Four long screws clamp a servo motor's aluminium body together from end to end.

- From the seat under the head it is 147.2 mm to the start of the M4 thread in the front casting. That thread is 8.1 mm deep; the screw must not touch its end.
- The clearance holes between are 4.8 mm.
- The head sinks into a counterbore 9 mm across and 5.8 mm deep, with a lid over it. Its seat is die-cast aluminium that yields at about 160 MPa.
- Each screw is tightened to 1.6 N m, about 2 kN, from the head's end.
- The body warms by up to 80 K and must neither loosen nor stretch the screws for good.
- Indoor machine air. 48,000 a year.

Heat decides this screw. Aluminium outgrows steel by 11.5e-6 a kelvin, so 80 K adds about 190 MPa in a 3.5 mm shank, or 1.8 kN. The pull climbs to 3.8 kN, 430 MPa in the M4 thread. Plain soft wire would stretch, so I take 23MnB4, hardened to class 10.9, which yields above 900.

The usual 7 mm socket head would press 186 MPa into the casting round a 4.8 hole. An 8 mm head brings that to 118, below yield, and still enters the counterbore.

In a sharp corner between head and shank, a hard screw pulled to 395 MPa can crack. So that corner has a radius of 0.2 mm, as stock M4 screws have. It widens the shank to 3.9 there, and the 4.8 hole leaves room for it.

At 154 mm long, the screw engages 6.8 mm and stays 1.3 clear of the thread's end. Cold heading and thread rolling suit 48,000 a year, and the shank simply keeps the 3.5 mm size of the blank. A coned point finds the thread at the bottom of a deep hole. Zinc flake protects it without the hydrogen that plating brings to hard steel.

The part in build123d (millimetres):

```python
"""Tie screw. Longer than stock screws, and held to +-0.3 in length: a wide socket head on a shank of the rolled thread's blank size."""

from build123d import *

TIE_D = 4
TIE_L = 154
TIE_POINT = 0.7
TIE_FILLET = 0.2  # under the head, against cracks
TIE_WIRE, TIE_THREAD, TIE_HEAD_D, TIE_HEAD_H, TIE_KEY, TIE_SOCKET = 3.5, 16, 8, 3.25, 3, 2


def outline(corners):
    """A face through the corners, each rounded by its radius."""
    with BuildSketch() as face:
        Polygon(*[c[:2] for c in corners], align=None)
        for x, y, radius in (c for c in corners if len(c) > 2):
            fillet(face.vertices().sort_by_distance((x, y, 0))[0], radius)
    return face.sketch


def profile(corners):
    """A half section (radius, z) to revolve about Z."""
    return Plane.XZ * outline(corners)


crest, wire, start = TIE_D / 2, TIE_WIRE / 2, TIE_THREAD - TIE_L
with BuildPart() as screw:
    revolve(profile([(0, -TIE_L), (crest - 0.7 * TIE_POINT, -TIE_L), (crest, TIE_POINT - TIE_L), (crest, start), (wire, start), (wire, 0, TIE_FILLET), (TIE_HEAD_D / 2, 0), (TIE_HEAD_D / 2, TIE_HEAD_H, 0.5), (0, TIE_HEAD_H)]), Axis.Z)
    with BuildSketch(Plane.XY.offset(TIE_HEAD_H)):
        RegularPolygon(TIE_KEY / 2, 6, major_radius=False)
    extrude(amount=-TIE_SOCKET, mode=Mode.SUBTRACT)

result = screw.part
```
